- Holds the bearings of a drive wheel on the front of a motor housing, under water.
- Datum: the housing's front face and axis; distances forward, x to starboard, y up.
- Housing: 83 mm across, 28 mm locating bore, M4 threads on a 48 mm circle at 60°, 180° and 300°.
- Two bearings 22 x 6 mm, from 1 to 7 and from 24 to 30.
- Wheel: 70 mm across, its back at 8, hollow behind with a 32 mm bore that ends at 31, its groove at 24. The wire presses on it with about 35 N.
- The wire passes at x −33.5, 20 to 28 forward.
- A spring peg, 9 mm across its base, stands at (−59.5, 7) from 7 forward: 36 N, 50 when swung aside.
- A removable guard lies in front of the wheel, its back at 46, with M4 screws at radius 44.5, ±25° from +x.
- Flushed by sea water; 20 a year.

The wire's load should fall near a bearing, so the front bearing goes inside the hollow wheel. A snout of 30 mm reaches into the wheel's 32 mm bore. The bearing's centre is then 3 mm from the groove's plane and takes about 30 of the 35 N.

I mill the carrier from an acetal block, which does not corrode and is strong enough for these loads. The flange is 7 mm thick, with a 27.9 mm pilot, 2 mm long, to centre it. The bearing seats are 21.94 mm, a light press. Shoulders locate the rings, with 0.2 mm of end play.

A curved yoke runs forward on the side away from the wire, 3 mm outside the wheel, and carries the guard's screws. On the wire's side a lobe 14 mm wide takes the peg. Radii of 5.5 mm blend yoke and lobe into the flange.

The part in CadQuery (millimetres):

```python
"""Bearing carrier, drawn about the housing's axis: x to starboard, y up, z aft from the plane of the wheel's groove. The housing's front face is at z = 24."""

from math import cos, hypot, radians, sin
import cadquery as cq

WIRE_D = 8
ROOT_R, ROOT_FILLET, GROOVE_FLANK = 28, 2, 55  # the wire wedges in a V of 70 degrees, 1.5 clear of the root, of which the urethane's give takes 0.4
DRIVE_Y, DRIVE_Z = ROOT_R + ROOT_FILLET + (WIRE_D / 2 - ROOT_FILLET) / cos(radians(GROOVE_FLANK)), 655
BEARING_D, BEARING_W, BEARING_X = 22, 6, (-6, 17)  # size 6900
BEARING_SEAT, END_FLOAT = BEARING_D - 0.06, 0.2  # shoulders locate the rings; the press only keeps them from creeping
SNOUT_D, CARRIER_FRONT, CARRIER_BACK, CARRIER_SCREW_R = 30, 17, 24, 24
YOKE_R, YOKE_ANGLE, YOKE_SCREW_ANGLE = (38, 51), 46, 25
GUARD_X = -32
GUARD_T = 10
CAN_D = 83
CUP_BORE = 28
SPRING_Z = 662
PEG_Y = -26
PITCH = {3: 0.5, 4: 0.7, 5: 0.8, 6: 1, 8: 1.25, 10: 1.5}
CLEAR = {3: 3.4, 4: 4.5, 5: 5.5, 6: 6.6, 8: 9, 10: 11}
CORE = {3: 2.5, 4: 3.3, 5: 4.2, 6: 5, 8: 6.8, 10: 8.5}
SIDES = (-1, 1)


def rod(d, z0, z1):
    """A cylinder along z, from z0 to z1."""
    return cq.Workplane("XY", origin=(0, 0, z0)).circle(d / 2).extrude(z1 - z0)


def polar(r, angle):
    return (r * cos(radians(angle)), r * sin(radians(angle)))


PEG = (PEG_Y - DRIVE_Y, SPRING_Z - DRIVE_Z)
YOKE_FRONT = GUARD_X + GUARD_T
YOKE_SCREWS = [polar(sum(YOKE_R) / 2, s * YOKE_SCREW_ANGLE) for s in SIDES]


def yoke_outline(z):
    inner, outer = YOKE_R
    end = YOKE_ANGLE - 8
    return (
        cq.Workplane("XY", origin=(0, 0, z))
        .moveTo(*polar(inner, -end))
        .threePointArc((inner, 0), polar(inner, end))
        .tangentArcPoint(polar(outer, end), relative=False)
        .threePointArc((outer, 0), polar(outer, -end))
        .tangentArcPoint(polar(inner, -end), relative=False)
        .close()
    )


flange_t = CARRIER_BACK - CARRIER_FRONT
peg_arm = (
    cq.Workplane("XY", origin=(PEG[0] / 2, PEG[1], CARRIER_FRONT))
    .slot2D(abs(PEG[0]) + 14, 14)
    .extrude(flange_t)
)
flange = (
    rod(CAN_D, CARRIER_FRONT, CARRIER_BACK)
    .union(yoke_outline(CARRIER_FRONT).extrude(flange_t))
    .union(peg_arm)
    .edges("|Z")
    .filter(lambda e: abs(hypot(e.Center().x, e.Center().y) - CAN_D / 2) < 0.01)
    .fillet(5.5)
)

carrier = (
    flange
    .union(yoke_outline(YOKE_FRONT).extrude(CARRIER_FRONT - YOKE_FRONT))
    .union(rod(SNOUT_D, BEARING_X[0], CARRIER_BACK))
    .union(rod(CUP_BORE - 0.1, CARRIER_BACK, CARRIER_BACK + 2))  # pilot in the housing's locating bore
    .cut(rod(BEARING_D - 3, BEARING_X[0], CARRIER_BACK))
    .cut(rod(BEARING_SEAT, BEARING_X[0], BEARING_X[0] + BEARING_W + END_FLOAT))
    .cut(rod(BEARING_SEAT, BEARING_X[1], CARRIER_BACK + 2))
)

# carrier screws, countersunk in the flange's front
carrier = (
    carrier.copyWorkplane(cq.Workplane(cq.Plane((0, 0, CARRIER_FRONT), (1, 0, 0), (0, 0, -1))))
    .polarArray(CARRIER_SCREW_R, 60, 360, 3)
    .cskHole(CLEAR[4], 2.3 * 4, 90)
)

# spring peg
carrier = (
    carrier.copyWorkplane(cq.Workplane("XY", origin=(0, 0, CARRIER_BACK)))
    .pushPoints([PEG])
    .hole(CLEAR[4])
)

# tapped holes in the yoke's front
carrier = (
    carrier.copyWorkplane(cq.Workplane(cq.Plane((0, 0, YOKE_FRONT), (1, 0, 0), (0, 0, -1))))
    .pushPoints(YOKE_SCREWS)
    .cboreHole(CORE[4], 4, 12, 12 + 2.5 * PITCH[4])
)

result = carrier
```
